An infrared depth camera looks out through three windows in the neck of a robot's plastic cover, and needs a pane behind them that keeps out splashes, hides the camera and lets infrared through. From the middle window's centre, the windows lie at 0 and 46 mm to each side, are 28 and 52 mm wide and all 24 mm high; the cover's inner face has a radius of about 166 mm in plan, is hollow in height with a radius of about 139 mm the other way, and starts to round over 16 mm above the centre. The lenses stand at least 15 mm behind the cover, the pane carries no load but is wiped from outside, and 400 are needed a year.

One pane for all three windows means one piece to bond and no seams between them. The windows span 144 mm, so 154 mm leaves a 5 mm bonding edge at each end. It is 31 mm high and ends 14.5 mm above the centre, before the cover rounds over.

The inner face curves both ways. A strip bent from flat sheet would follow the plan radius, but stand off by 31² / (8 × 139) = 0.9 mm in height, too much for an even film of adhesive that has to keep water out. So the pane is injection moulded to the true surface, 1.5 mm thick throughout.

Acrylic can be dyed so dark that the camera disappears, and still pass infrared. An even wall matters here as well, since a wedge would bend the camera's view. The corners are rounded to 6 mm.

CAD program (CadQuery, mm):

```python
"""Camera pane. The origin lies 1 mm below the middle window's centre and about 10 mm in front of the cover's inner face; Y points up, Z outward. The cone is the cover."""

from math import atan2, cos, degrees, hypot, radians, sin
import cadquery as cq

WALL = 2.5  # formed and moulded covers
FLANK_LOW = (223, 319)
FLANK_TOP = (176, 434)
NECK_R = 166
NECK_Z = 480
CONE_LEAN = degrees(atan2(FLANK_LOW[0] - FLANK_TOP[0], FLANK_TOP[1] - FLANK_LOW[1]))
CONE_WINDOW_Z = 459
CONE_WINDOW_H = 24

# The hollow arc that runs on from the flank to the neck
CHORD = (FLANK_TOP[0] - NECK_R, NECK_Z - FLANK_TOP[1])
CHORD_LEAN = degrees(atan2(*CHORD))
NECK_LEAN = 2 * CHORD_LEAN - CONE_LEAN
ARC_R = hypot(*CHORD) / (2 * sin(radians(CONE_LEAN - CHORD_LEAN)))


def arc_point(inset, lean):
    """A point (radius, height) of the cone's hollow arc, moved inward by inset, where the arc leans by that angle."""
    centre = (FLANK_TOP[0] + ARC_R * cos(radians(CONE_LEAN)), FLANK_TOP[1] + ARC_R * sin(radians(CONE_LEAN)))
    return centre[0] - (ARC_R + inset) * cos(radians(lean)), centre[1] - (ARC_R + inset) * sin(radians(lean))


CAMERA_PANE = (154, CONE_WINDOW_H + 7, 1.5)
OUTER, INNER = WALL, WALL + CAMERA_PANE[2]

# The cone's axis runs along Y, behind the pane; the section is drawn on the far side
section_plane = cq.Plane(origin=(0, 1 - CONE_WINDOW_Z, -FLANK_TOP[0]), xDir=(0, 0, -1), normal=(1, 0, 0))
ring = (
    cq.Workplane(section_plane)
    .moveTo(*arc_point(OUTER, CONE_LEAN))
    .threePointArc(arc_point(OUTER, CHORD_LEAN), arc_point(OUTER, NECK_LEAN))
    .lineTo(*arc_point(INNER, NECK_LEAN))
    .threePointArc(arc_point(INNER, CHORD_LEAN), arc_point(INNER, CONE_LEAN))
    .close()
    .revolve(360, (0, 0), (0, 1))
)

pane = (
    cq.Workplane("XY")
    .rect(*CAMERA_PANE[:2])
    .extrude(-60)
    .edges("|Z")
    .fillet(6)
    .intersect(ring)
)

result = pane
```
